On top of a driverless truck's mast sits a 0.8 kg navigation lidar, 100 mm deep and 104 mm wide, which can only be screwed on from below: four M5 threads, 10 mm deep, at 56 mm in depth and 70 mm in width. The mast ends in a 6 mm steel frame, 100 x 150 mm outside, with an opening 76 mm deep and 96 mm wide and four M5 threads through the steel, at 56 mm in depth and 128 mm in width, all on the same centre. Once the mast is welded, nobody can reach inside it. An adapter has to join the two, 25 times a year, and it must let the lidar be changed from above.

The lidar wants its screws from below, and the mast can only be reached from above. A flat plate with two hole patterns solves both. The lidar is first screwed to it on the bench. The heads of those screws then hang in the frame's opening, with at least 5 mm around them. Four more screws, 128 mm apart across the width, hold the plate to the frame; they lie outside the lidar's case, so a key reaches them from above.

The plate takes the frame's outline, 100 x 150 mm, and so looks like the end of the mast. At 4 mm thick it lets an M5 x 12 screw reach 8 mm into the lidar's 10 mm threads, and it is stiff enough for 0.8 kg. Laser-cut S235 with 5.5 mm holes needs no other machining, only tumbling for the edges.

The model, in FreeCAD:

```python
"""Lidar plate."""

import FreeCAD as App
import Part
from FreeCAD import Vector

SIDES = (1, -1)
CLEAR = {3: 3.4, 4: 4.5, 5: 5.5, 6: 6.6, 8: 9.0, 10: 11.0, 12: 13.5}
MAST_DEPTH = 100
LIDAR_PLATE_T = 4
COLUMN_Y = 75
LIDAR_SCREWS = (56, 70)
HEAD_SCREWS = (56, 128)


def grid(du, dv):
    return [(a * du / 2, b * dv / 2) for a in SIDES for b in SIDES]


def cut_circles(shape, points, d):
    holes = [Part.makeCylinder(d / 2, LIDAR_PLATE_T + 2, Vector(x, y, -1)) for x, y in points]
    return shape.cut(holes)


plate = Part.makeBox(MAST_DEPTH, 2 * COLUMN_Y, LIDAR_PLATE_T, Vector(-MAST_DEPTH / 2, -COLUMN_Y, 0))
corners = [e for e in plate.Edges if abs(e.CenterOfMass.z - LIDAR_PLATE_T / 2) < 0.01]
plate = plate.makeFillet(2, corners)
plate = cut_circles(plate, grid(*HEAD_SCREWS) + grid(*LIDAR_SCREWS), CLEAR[5])

result = plate
Part.show(result)
```
